- Shows the name and number of a tracked vehicle to people behind it: one line of up to ten characters, 20 mm high.
- Sits on the sloping rear wall of the oil tank: painted steel sheet, 2 mm thick, flat over 150 mm up the slope and 270 mm across.
- The wall has oil behind it and must not be pierced.
- It carries no load but its own weight and the brush of a wash-down.
- Rain, mud, sun and splashes of oil.
- Nobody should cut a hand on it.
- Two are needed a year.

With no holes allowed in the wall, the plate has to be glued, and a flat blank gives the glue its full back: 35.4 × 169.4 mm inside the broken edges, or 60 cm².

Ten characters of 20 mm height take about 150 mm, so 170 mm leaves a margin at both ends, and 36 mm leaves 8 mm above and below the line. It lies well inside the flat part of the wall.

I take aluminium 5052, which stands rain without rusting where the paint is scratched. The sheet is 3 mm thick. It is laser-cut and painted, which needs no tool for two pieces a year. The corners are rounded to 4 mm, so that they don't catch a hand or a brush. As cut, the edges are sharp enough to hurt a hand, so they are broken by 0.3 mm all round, front and back, with a file before the plate is painted.

A blank plate would show neither name nor number. The line is painted on through a stencil of cut film before the plate is glued on: characters 20 mm high, in white on the plate's grey. Both coats are two-pack polyurethane paint, which stands sun, oil and the wash-down brush.

The part in FreeCAD (millimetres):

```python
"""Rating plate. Its line of characters is painted on through a stencil, and isn't drawn."""

import FreeCAD as App
import Part
from FreeCAD import Vector

EDGE_BREAK = 0.3  # as cut, the edges would hurt a hand
t = 3

piece = Part.makeBox(36, 170, t, Vector(-18, -85, 0))
corners = [e for e in piece.Edges if abs(e.CenterOfMass.z - t / 2) < 1e-4]
piece = piece.makeFillet(4, corners)

rims = [e for e in piece.Edges if abs(e.CenterOfMass.z - t / 2) > t / 2 - 1e-4]
piece = piece.makeChamfer(EDGE_BREAK, rims)

result = piece
Part.show(result)
```
